This bowl catches resist and isopropanol thrown from a 150 mm wafer at 10,000 rpm, and is its guard: a breaking wafer carries 42 J, and the heaviest load, a glass disc of the same width and 0.1 kg, 154 J. Datum: underside z 0, on the axis; y back, mm. Wafer at z 70.

- Deck below, 260 wide, back edge y 125: eight M4 on radius 90 from 0°; nuts 11 across stand up 3 at (±34,±50), and the ends of their screws 4.4.
- Standpipe round the spindle: spigot 59.9 x 16.5, flange 68, welded in.
- Lid, resting at z 95: step 219.2 x 2; two magnets 5 across, 1.2 proud, on radius 114 at 135° and 315°.
- Under each magnet a switch stem rises from the deck: 4 across, 90 long, M5 over its lowest 8. It must stay dry.
- At the back: drain barb G1/4, gasket 18; exhaust barb G1/2, gasket 26, with an inside elbow 26 across that reaches 22 in and 20 down and must stay below z 60.

Room 10 to 40 °C; 300 a year.

Polypropylene stands the liquids and welds to the standpipe. The wall must hold switch stems and pipe threads, so it is 10 mm thick: 240 outside, 220 inside. So thick a wall would sink in a mould, and 300 a year suits turning from a thick disc.

The floor falls from 14.5 mm at the middle to 12 at the wall, with a 4 mm corner radius. The drain, at z 13.5, cuts a trough below floor level, so the floor itself drains and only a few drops stay in the trough. The exhaust sits at z 44, which puts the elbow's top at z 57 and its mouth about 11 mm over the floor. Both barbs seat on flats milled at y 119.

The switch holes are drilled 91 mm deep from below and end blind, so they stay dry. Slots 1.5 mm deep in the rim take the magnets, and the lid seats only when they are over the switches. Eight 9 mm deep holes take threaded inserts, and 14 mm recesses, 6 mm deep, clear the deck's nuts and the ends of their screws. Whether the wall contains a broken wafer, or the glass disc with its 154 J, is to be tested.

CAD program (build123d, mm):

```python
"""Bowl. The floor falls outward to the drain at the back. Air enters at the lid's middle, and leaves by an elbow that opens just over the floor."""

from math import cos, radians, sin, tan
from build123d import *

PITCH = {3: 0.5, 4: 0.7, 5: 0.8, 6: 1}  # ISO 261 coarse
DRILL_POINT = 140
G14 = 13.16
G14_CORE = 11.8
G12 = 20.96
EDGE = 0.5  # edge break and lead-in
POST_PITCH = 100
DECK_SCREW_X = 34
DECK_SCREWS = [(x * DECK_SCREW_X, y * POST_PITCH / 2) for y in (-1, 1) for x in (-1, 1)]
BOWL_D, BOWL_BORE, BOWL_H = 240, 220, 95
BOWL_FLOOR_T, BOWL_FALL, BOWL_CORNER_R, BOWL_CROWN_D = 12, 2.5, 4, 74
BOWL_SCREW_R = 90
BOWL_SCREW_COUNT = 8
INSERT_D = 5
INSERT_HOLE_L = 9
NUT_RECESS_D, NUT_RECESS_DEPTH = 14, 6  # over the deck's clinch nuts
BOSS_SPIGOT = 60
BARB_SEAT_Y = 119
DRAIN_H, DRAIN_SEAT_D, DRAIN_TAP_L, DRAIN_DRILL_L = 13.5, 22, 13, 19
EXHAUST_H, EXHAUST_SEAT_D, EXHAUST_TAP_L = 44, 29, 14  # between the floor and the wafer's spray
REED_R, REED_ANGLE = 114, 135  # two reed probes stand opposite in the bowl's wall, so that a lid tilted any way opens one
REED_L = 90
REED_THREAD = 5
REED_THREAD_L = 8
REED_HOLE_L = REED_L + 1
REED_TAP_L = REED_THREAD_L + 2
RIM_SLOT_W, RIM_SLOT_DEPTH = 6.5, 1.5  # the lid seats only with its magnets over the probes
MIN_Z = (Align.CENTER, Align.CENTER, Align.MIN)
CUT = Mode.SUBTRACT
UP, DOWN, FRONT, BACK, LEFT, RIGHT = (0, 0, 1), (0, 0, -1), (0, -1, 0), (0, 1, 0), (-1, 0, 0), (1, 0, 0)


def outline(corners, plane=Plane.XY):
    """A polygon of corners (u, v) or (u, v, radius)."""
    with BuildSketch(plane) as sketch:
        with BuildLine():
            Polyline([corner[:2] for corner in corners], close=True)
        make_face()
        for u, v, radius in (corner for corner in corners if len(corner) == 3):
            fillet(sketch.vertices().sort_by_distance((u, v, 0))[0], radius)
    return sketch.sketch


def half_section(*corners):
    """The section of a turned piece, from corners (diameter, z) or (diameter, z, radius)."""
    return outline([(d / 2, *rest) for d, *rest in corners], Plane.XZ)


def rod(diameter, z0, z1, mode=Mode.ADD):
    """A round boss or bore along z, at each current location."""
    with Locations((0, 0, min(z0, z1))):
        Cylinder(diameter / 2, abs(z1 - z0), align=MIN_Z, mode=mode)


def drilled_hole(diameter, depth):
    """A blind hole that ends in the drill's point, down from each current location."""
    rod(diameter, -depth, 0, CUT)
    with Locations((0, 0, -depth)):
        Cone(0, diameter / 2, diameter / 2 / tan(radians(DRILL_POINT / 2)), align=(Align.CENTER, Align.CENTER, Align.MAX), mode=CUT)


def rims(part, *circles):
    """The round edges about z that are given as (diameter, z)."""
    return [
        edge
        for edge in part.edges().filter_by(GeomType.CIRCLE)
        if any(abs(2 * edge.radius - d) < 0.004 and (edge.arc_center - Vector(0, 0, z)).length < 0.004 for d, z in circles)
    ]


def facing(way, x, y, z):
    """A place whose z axis points that way."""
    turns = {UP: (0, 0, 0), DOWN: (180, 0, 0), FRONT: (90, 0, 0), BACK: (-90, 0, 0), LEFT: (0, -90, 0), RIGHT: (0, 90, 0)}
    return Location((x, y, z), turns[way])


def bolt_circle(radius, start=0, count=4):
    return [(radius * cos(radians(start + k * 360 / count)), radius * sin(radians(start + k * 360 / count))) for k in range(count)]


BOWL_SCREWS = bolt_circle(BOWL_SCREW_R, count=BOWL_SCREW_COUNT)
REEDS = bolt_circle(REED_R, REED_ANGLE, 2)

crown = BOWL_FLOOR_T + BOWL_FALL
with BuildPart() as bowl:
    revolve(half_section(
        (BOSS_SPIGOT, 0), (BOWL_D, 0), (BOWL_D, BOWL_H), (BOWL_BORE, BOWL_H),
        (BOWL_BORE, BOWL_FLOOR_T, BOWL_CORNER_R), (BOWL_CROWN_D, crown), (BOSS_SPIGOT, crown),
    ))
    chamfer(rims(bowl, (BOWL_D, 0)), 2 * EDGE)
    chamfer(rims(bowl, (BOWL_D, BOWL_H), (BOWL_BORE, BOWL_H), (BOSS_SPIGOT, crown)), EDGE)
    with Locations(BOWL_SCREWS):
        rod(INSERT_D, 0, INSERT_HOLE_L, CUT)
    with Locations(DECK_SCREWS):
        rod(NUT_RECESS_D, 0, NUT_RECESS_DEPTH, CUT)
    with Locations([facing(DOWN, x, y, 0) for x, y in REEDS]):  # tapped M5
        drilled_hole(REED_THREAD - PITCH[REED_THREAD], REED_HOLE_L)
        rod(REED_THREAD, 0, -REED_TAP_L, CUT)
    with BuildSketch(Plane.XY.offset(BOWL_H)):  # for the magnets, open to the inside
        SlotCenterToCenter(2 * REED_R, RIM_SLOT_W, rotation=REED_ANGLE)
    extrude(amount=-RIM_SLOT_DEPTH, mode=CUT)
    with Locations(facing(BACK, 0, BARB_SEAT_Y, DRAIN_H)):  # G1/4
        rod(DRAIN_SEAT_D, 0, BOWL_D / 2, CUT)
        rod(G14, 0, -DRAIN_TAP_L, CUT)
        rod(G14_CORE, 0, -DRAIN_DRILL_L, CUT)
    with Locations(facing(BACK, 0, BARB_SEAT_Y, EXHAUST_H)):  # G1/2
        rod(EXHAUST_SEAT_D, 0, BOWL_D / 2, CUT)
        rod(G12, 0, -EXHAUST_TAP_L, CUT)

result = bowl.part
```
